Outside the frame of a walking toy, each end leg must be held at its proper distance. The part asked for sits on the axle between frame and leg.
- Frame's outer face: zero. It stands still, with a 4 mm recess round the axle. Leave 0.2 mm of play.
- Leg's inner face: 5.7 mm.
- Axle: round, 2.8 mm, up to 2.7 mm out; from there a hexagon, 2.4 mm across flats, that runs on through the leg.
- The axle ends in a snap head, a blade 2.9 mm wide and 1.2 mm thick. The part must pass over it without squeezing it. At one end of the axle the blade lies across the hexagon's corners, at the other across its flats.
- The part turns with the axle and takes side pushes of about 5 N from the leg.
- Children fit it by hand; no oil.
- 800,000 a year, one kind for all positions.

The space is 5.7 mm less 0.2 mm of play, so the spacer is 5.5 mm long. It rubs on a fixed frame without oil, which suits acetal.

At the frame end a collar 6.6 mm across and 1.2 mm thick spans the 4 mm recess and spreads the leg's side push. Beyond it the body is a hexagon 4.8 mm across flats.

Inside, the bore follows the axle: round for the first 2.5 mm, then a hexagonal hole for 3 mm, 0.05 mm free, that makes the spacer turn with the axle.

The snap head is wider than that hexagon. Two crossed slots, 1.25 mm wide within a 3 mm circle, let the blade through unbent. They are a quarter turn apart, so one lies across corners and the other across flats, and the same spacer fits either end of an axle.

The tool parts at the collar, and one core pin forms the round bore, so there are no slides.

CAD program (build123d, mm):

```python
"""Collar spacer. The collar's face is on z = 0, which lies 0.2 mm out from the frame's outer face; the leg is toward +z."""

from math import cos, pi, radians, sin, tan
from build123d import *

BEAM_T = 5
HOLE_D = 3
SLIP = 0.05
GAP = 0.2
DRAFT, CORE_DRAFT, LEAD_IN = 1, 0.6, 0.3
SLEEVE_AF = 4.8
TIP_AF = 2.4
BODY_X = 20
COLLAR_D = 6.6
COLLAR_T = 1.2
SPACER_GRIP = 3
FRAME_X = BODY_X + BEAM_T
TIP_HEAD_W = 1.2
END_LEG_X = 33.2


def polar(radius, angle):
    return radius * cos(radians(angle)), radius * sin(radians(angle))


def slope(length, angle=DRAFT):
    return length * tan(radians(angle))


def level(z, down=False):
    """A sketch plane at height z; facing down, its y runs the other way."""
    return Plane((0, 0, z), x_dir=(1, 0, 0), z_dir=(0, 0, -1 if down else 1))


def outline(points, radius=0):
    with BuildSketch() as sketch:
        area = sum(a[0] * b[1] - a[1] * b[0] for a, b in zip(points, points[1:] + points[:1]))
        Polygon(*(points if area > 0 else points[::-1]), align=None)
        if radius:
            fillet(sketch.vertices(), radius)
    return sketch.sketch


def hexagon(af, turn=0):
    return outline([polar(af / 2 / cos(pi / 6), turn + 60 * k) for k in range(6)])


def prism(sketch, z0, z1, draft=0):
    """The sketch, drawn at z0 and carried up or down to z1, narrowing by the draft."""
    with BuildPart() as part:
        extrude(Pos(0, 0, z0) * (sketch if z1 > z0 else mirror(sketch, Plane.XY, mode=Mode.PRIVATE)), abs(z1 - z0), dir=(0, 0, 1 if z1 > z0 else -1), taper=draft)
    return part.part


def turned(profile):
    """A profile of (radius, z) revolved about z."""
    with BuildPart() as part:
        revolve(Plane.XZ * outline(profile), Axis.Z)
    return part.part


def peg(d, z0, z1, draft=0, lead=0):
    """A round post from z0 to z1, with draft and a chamfer at its tip."""
    way, tip = (1 if z1 > z0 else -1), d / 2 - slope(abs(z1 - z0), draft)
    end = [(tip, z1 - way * lead), (tip - lead, z1)] if lead else [(tip, z1)]
    return turned([(0, z0), (d / 2, z0), *end, (0, z1)])


def bore(d, z0, z1, draft=0):
    """A hole from its chamfered mouth at z0 to z1."""
    way = 1 if z1 > z0 else -1
    return turned([(0, z0), (d / 2 + LEAD_IN, z0), (d / 2, z0 + way * LEAD_IN), (d / 2 - slope(abs(z1 - z0), draft), z1), (0, z1)])


def hex_bore(af, z0, z1, turn=0):
    """A hexagonal socket from its countersunk mouth at z0 to z1."""
    way, corner = (1 if z1 > z0 else -1), af / 2 / cos(pi / 6) + 0.05
    with BuildPart() as part:
        add(prism(hexagon(af, turn), z0, z1))
        add(turned([(0, z0), (corner, z0), (0, z0 + way * corner)]))
    return part.part


leg_x = END_LEG_X
collar = COLLAR_D

length = leg_x - BEAM_T / 2 - FRAME_X - GAP
with BuildPart() as part:
    add(peg(collar, COLLAR_T, 0, lead=LEAD_IN))
    add(prism(hexagon(SLEEVE_AF), COLLAR_T, length, CORE_DRAFT))
    add(hex_bore(TIP_AF + SLIP, length - SPACER_GRIP, length), mode=Mode.SUBTRACT)
    add(bore(HOLE_D + 2 * slope(length - SPACER_GRIP, 0.5), 0, length - SPACER_GRIP, 0.5), mode=Mode.SUBTRACT)
    with BuildSketch(level(length)):  # crossed slots let the axle's head through unbent, at either end
        with PolarLocations(0, 2, angular_range=180):
            Rectangle(2 * HOLE_D, TIP_HEAD_W + SLIP)
        Circle(HOLE_D / 2, mode=Mode.INTERSECT)
    extrude(amount=-SPACER_GRIP, mode=Mode.SUBTRACT)

result = part.part
```
